We need a lid over the encoder at the back of a servo motor, sealed to IP65 at about 100 °C. Measure from the bracket face it sits on, z = 0, z rearward, on the motor's axis.

The bracket has a spigot 51.97 across and 3.5 high with an O-ring for a 52 mm bore, and four M3 threads 4.5 deep at radius 31, at 32° + 90°k. Keep within the 60 mm square body, and leave its corners free for M5 heads, 8.5 across, at (±24.75, ±24.75).

Inside, a circuit board of radius 21.8 can sit 0.35 off centre at z = 12.5 to 14.1. Its wires loop up to z = 20.5.

The encoder lead leaves on the −x side. Its hood needs a flat at x = −27.5, 24 wide in y and from z = 7.6 to 23.6, with M2 screws at y = ±9.5, z = 15.6. A rubber sleeve, 8.1 along z by 9.6, enters there. Yearly need: 50,000.

A closed cup with a thick base and a side pad is a natural die casting. A380 also spreads the encoder's heat. The outside is painted.

The base is 7 thick, so an M3 × 12 screw over a 1 mm washer enters the bracket by 4 mm. Above it the cup narrows to 49 mm, which leaves room for the screw heads. Wall and roof are about 2 mm. The inside roof lies at z = 22, 1.5 above the wires, and the drafted wall clears the board by about 0.5 mm at its worst offset.

On the lead side a pad is milled flat at x = −27.5. Behind the window the inside is widened to about x = −24.3, leaving a wall of about 3.2 mm. The M2 holes sit outside that pocket, where the metal is nearly 7 mm thick. They are blind, 4.2 deep with their points, and so cannot leak.

The 52 mm bore is turned after casting, because the O-ring runs on it.

The model, in FreeCAD:

```python
"""Encoder cover."""

import FreeCAD as App
import Part
from FreeCAD import Vector
from math import cos, hypot, radians, sin, tan

SIDE = 60
RELIEF, RELIEF_R, EDGE_R = 20.3, 4.6, 2  # the corner reliefs clear ISO 4762 M5 heads and their key
SCREW_R = 31
COVER_SCREW_ANGLE = 32
M3_CLEAR = 3.4
TAP_DRILL, POINT = {2: 1.6, 2.5: 2.05, 3: 2.5, 5: 4.2}, 140
STOCK = 0.5
DRAFT = 1
ROOT_R = 0.6
LEAD_IN = 0.4
BRACKET_AT = 76
BRACKET_T = 4.5
COVER_BORE = 52
COVER_AT = BRACKET_AT + BRACKET_T
COVER_BASE, COVER_L, CUP_D, CUP_EDGE, BASE_EDGE = 7, 24, 49, 1, 0.6
CUP_WALL, COVER_BORE_L = 2, 4
PAD_X, PAD_W, PAD_FROM, PAD_ROOM_X, PAD_ROOM_W = 27.5, 25, 7.3, 24.6, 14
ENCODER_OUTLET_AT = 96.1
WINDOW_W = 9.6
ENCODER_WINDOW = (8.1, 2.3)
ENCODER_SCREW_Y = 9.5
HOOD_THREAD = 3.1
HOOD_DRILL = 3.9


def polar(r, angle):
    return r * cos(radians(angle)), r * sin(radians(angle))


def lean(height, angle=DRAFT):
    """How far a drafted wall moves over that height."""
    return height * tan(radians(angle))


def quarters(r, angle):
    return [polar(r, angle + 90 * k) for k in range(4)]


def rounded_wire(points, radii):
    """A closed wire through the points, each corner with its own radius; 0 keeps it sharp."""
    corners = []
    for k, (p, r) in enumerate(zip(points, radii)):
        if not r:
            corners.append((p, p, p))
            continue
        u = (points[k - 1] - p).normalize()
        v = (points[(k + 1) % len(points)] - p).normalize()
        half = u.getAngle(v) / 2
        middle = p + (u + v).normalize() * (r / sin(half) - r)
        corners.append((p + u * (r / tan(half)), middle, p + v * (r / tan(half))))
    edges = []
    for k, (start, middle, end) in enumerate(corners):
        if radii[k]:
            edges.append(Part.Arc(start, middle, end).toShape())
        edges.append(Part.LineSegment(end, corners[(k + 1) % len(corners)][0]).toShape())
    return Part.Wire(edges)


def half_section(points, rounded=(), radius=0.8):
    """A section of (r, z) points to revolve about z; the corners whose numbers are in rounded get the radius."""
    radii = [radius if k in rounded else 0 for k in range(len(points))]
    return Part.Face(rounded_wire([Vector(r, 0, z) for r, z in points], radii))


def revolved(section):
    return section.revolve(Vector(0, 0, 0), Vector(0, 0, 1), 360)


def blind_thread(d, thread_l, drill_l):
    """Section of a tapped hole that runs from z = 0 toward -z."""
    core = TAP_DRILL[d] / 2
    return half_section([(0, 0), (d / 2, 0), (d / 2, -thread_l), (core, -thread_l), (core, -drill_l), (0, -drill_l - core / tan(radians(POINT / 2)))])


def tapped_hole(d, thread_l, drill_l):
    return revolved(blind_thread(d, thread_l, drill_l))


def body_outline(z=0, inset=0):
    a, b = SIDE / 2 - inset, RELIEF - inset
    edge, relief = EDGE_R - inset, RELIEF_R + inset
    points = [
        (a, -b), (a, b), (b, b),
        (b, a), (-b, a), (-b, b),
        (-a, b), (-a, -b), (-b, -b),
        (-b, -a), (b, -a), (b, -b),
    ]
    return rounded_wire([Vector(x, y, z) for x, y in points], [edge, edge, relief] * 4)


def drafted_block(x, length, width, radius, z, height, angle=DRAFT):
    """A block with rounded corners from x toward +x, centred on y, that narrows toward +z."""
    wires = []
    for level, inset in ((z, 0), (z + height, lean(height, angle))):
        x1, x2, y = x + inset, x + length - inset, width / 2 - inset
        points = [Vector(x1, -y, level), Vector(x2, -y, level), Vector(x2, y, level), Vector(x1, y, level)]
        wires.append(rounded_wire(points, [radius - inset] * 4))
    return Part.makeLoft(wires, True, True)


def cover_casting():
    cup, roof, bore, step = CUP_D / 2, COVER_L - CUP_WALL, COVER_BORE / 2 - STOCK, COVER_BORE_L - STOCK
    casting = Part.makeLoft([body_outline(-STOCK), body_outline(COVER_BASE, lean(COVER_BASE + STOCK))], True, True)
    casting = casting.makeFillet(BASE_EDGE, [e for e in casting.Edges if e.CenterOfMass.z > COVER_BASE - 0.01])
    casting = casting.fuse(revolved(half_section([(0, 0), (cup + lean(COVER_L), 0), (cup, COVER_L), (0, COVER_L)], (2,), CUP_EDGE))).removeSplitter()
    # root of the cup on the base
    root = [e for e in casting.Edges if all(abs(v.Z - COVER_BASE) < 0.01 and hypot(v.X, v.Y) < cup + 1 for v in e.Vertexes)]
    casting = casting.makeFillet(ROOT_R, root)
    # pad for the lead's outlet
    pad = drafted_block(-PAD_X - STOCK - 0.2, 12, PAD_W, 1, COVER_BASE - 1, COVER_L - COVER_BASE + 1)
    casting = casting.fuse(pad).removeSplitter()
    casting = casting.cut(revolved(half_section([(0, -STOCK), (bore + 0.1, -STOCK), (bore - 0.1, step), (cup - CUP_WALL + lean(roof - step, 1.5), step), (cup - CUP_WALL, roof), (0, roof)], (2, 4))))
    room = drafted_block(-PAD_ROOM_X, 10, PAD_ROOM_W, 2, step - 0.5, roof - step + 0.5, 1.5)
    return casting.cut(room).removeSplitter()


bore, outlet = COVER_BORE / 2, ENCODER_OUTLET_AT - COVER_AT
cover = cover_casting()
cover = cover.cut(revolved(half_section([(0, -1), (SIDE, -1), (SIDE, 0), (bore + LEAD_IN, 0), (bore, LEAD_IN), (bore, COVER_BORE_L), (0, COVER_BORE_L)])))
for x, y in quarters(SCREW_R, COVER_SCREW_ANGLE):
    cover = cover.cut(Part.makeCylinder(M3_CLEAR / 2, COVER_L + 2, Vector(x, y, -1)))

# the pad's face, its window and two M2 holes
cover = cover.cut(Part.makeBox(2, PAD_W + 2, COVER_L, Vector(-PAD_X - 2, -PAD_W / 2 - 1, PAD_FROM)))
window_h, window_r = ENCODER_WINDOW
corners = [(-1, -1), (1, -1), (1, 1), (-1, 1)]
window = rounded_wire([Vector(-PAD_X, j * WINDOW_W / 2, outlet + k * window_h / 2) for j, k in corners], [window_r] * 4)
cover = cover.cut(Part.Face(window).extrude(Vector(PAD_X / 4, 0, 0)))
for y in (-ENCODER_SCREW_Y, ENCODER_SCREW_Y):
    hole = tapped_hole(2, HOOD_THREAD, HOOD_DRILL)
    hole.Placement = App.Placement(Vector(-PAD_X, y, outlet), App.Rotation(Vector(0, 1, 0), -90))
    cover = cover.cut(hole)

result = cover.removeSplitter()
Part.show(result)
```
